Three of these carry 32 A each from a cable core to the sleeves of an IEC 60309-2 socket, so 300,000 are needed a year. From the shoulder that stops the pin when it is pulled, a 6 mm shank runs forward 63 mm through a guide that narrows to 6.2 mm; behind the shoulder, a pocket 11 mm across and 16.65 mm deep has a flat at its mouth, 4.6 mm from the pin's axis. A stripped core of 2.5 to 6 mm², up to 3.9 mm across and 12 to 14 mm long, enters from the rear, and two M4 screws with 6 mm heads, tightened to 1.1 N m, clamp it from the flat's side, where the pocket is open. The pin sees 37.5 N endways and damp outdoor air.

Free-cutting brass conducts well and turns fast from bar; nickel plating protects it in damp air. The 6 mm shank has 28 mm², so 1.1 A/mm². Its end is rounded by 2.4 mm to find the sleeve.

The barrel is 10.5 mm across and 16.5 mm long. A milled flat, 4.45 mm from the axis, stops it turning in the pocket and gives the drill a square start. The core's bore is 4.4 mm across and 14 mm deep, with a 5.2 mm countersink for the strands. It lies 1.75 mm off centre, away from the flat. That leaves each screw 4.0 mm of thread, where a centred bore would leave 2.25 mm, and still 1.3 mm of wall behind the core.

The two tapped holes are 6.5 mm apart, so the 6 mm heads clear each other.

The model, in FreeCAD:

```python
"""Phase pin."""

import FreeCAD as App
import Part
from FreeCAD import Vector
from math import radians, sqrt, tan

PHASE_D = 6
PIN_L, PIN_NOSE = 45, 0.8  # the nose's radius is this share of the pin's
FLANGE_T = 3
SPIGOT_L = 15
PIN_TIP = SPIGOT_L + FLANGE_T + PIN_L
BARREL_R, BARREL_L, BARREL_FLAT = 5.25, 16.5, 4.45
CORE_D, CORE_DEPTH, CORE_X, CORE_MOUTH_D = 4.4, 14, -1.75, 5.2
SCREW_D = 4
SCREW_ZS = (-6, -12.5)


def outline(*corners):
    """The edges through the corners (radius, z)."""
    return Part.makePolygon([Vector(x, 0, z) for x, z in corners]).Edges


def turned(edges, x=0):
    """The solid of a closed outline about the upright axis at x."""
    face = Part.Face(Part.Wire(edges))
    return face.revolve(Vector(0, 0, 0), Vector(0, 0, 1), 360).translated(Vector(x, 0, 0))


diameter = PHASE_D

r, sink = diameter / 2, (CORE_MOUTH_D - CORE_D) / 2
nose = PIN_NOSE * r
nose_arc = Part.Arc(
    Vector(r, 0, PIN_TIP - nose),
    Vector(r - nose + nose / sqrt(2), 0, PIN_TIP - nose + nose / sqrt(2)),
    Vector(r - nose, 0, PIN_TIP),
).toShape()
pin = turned(outline((r - nose, PIN_TIP), (0, PIN_TIP),
                     (0, -BARREL_L), (BARREL_R - 0.4, -BARREL_L), (BARREL_R, 0.4 - BARREL_L), (BARREL_R, -0.2), (BARREL_R - 0.2, 0),
                     (r, 0), (r, PIN_TIP - nose)) + [nose_arc])
pin = pin.cut(Part.makeBox(BARREL_R, 2 * BARREL_R, BARREL_L, Vector(BARREL_FLAT, -BARREL_R, -BARREL_L)))

point = CORE_D / 2 / tan(radians(59))  # the wire's bore lies off centre, which leaves more thread
pin = pin.cut(turned(outline((0, -BARREL_L), (CORE_MOUTH_D / 2, -BARREL_L), (CORE_D / 2, sink - BARREL_L), (CORE_D / 2, CORE_DEPTH - BARREL_L),
                             (0, CORE_DEPTH + point - BARREL_L), (0, -BARREL_L)), x=CORE_X))
for z in SCREW_ZS:
    pin = pin.cut(Part.makeCylinder(SCREW_D / 2, BARREL_FLAT - CORE_X, Vector(CORE_X, 0, z), Vector(1, 0, 0)))

result = pin.removeSplitter()
Part.show(result)
```
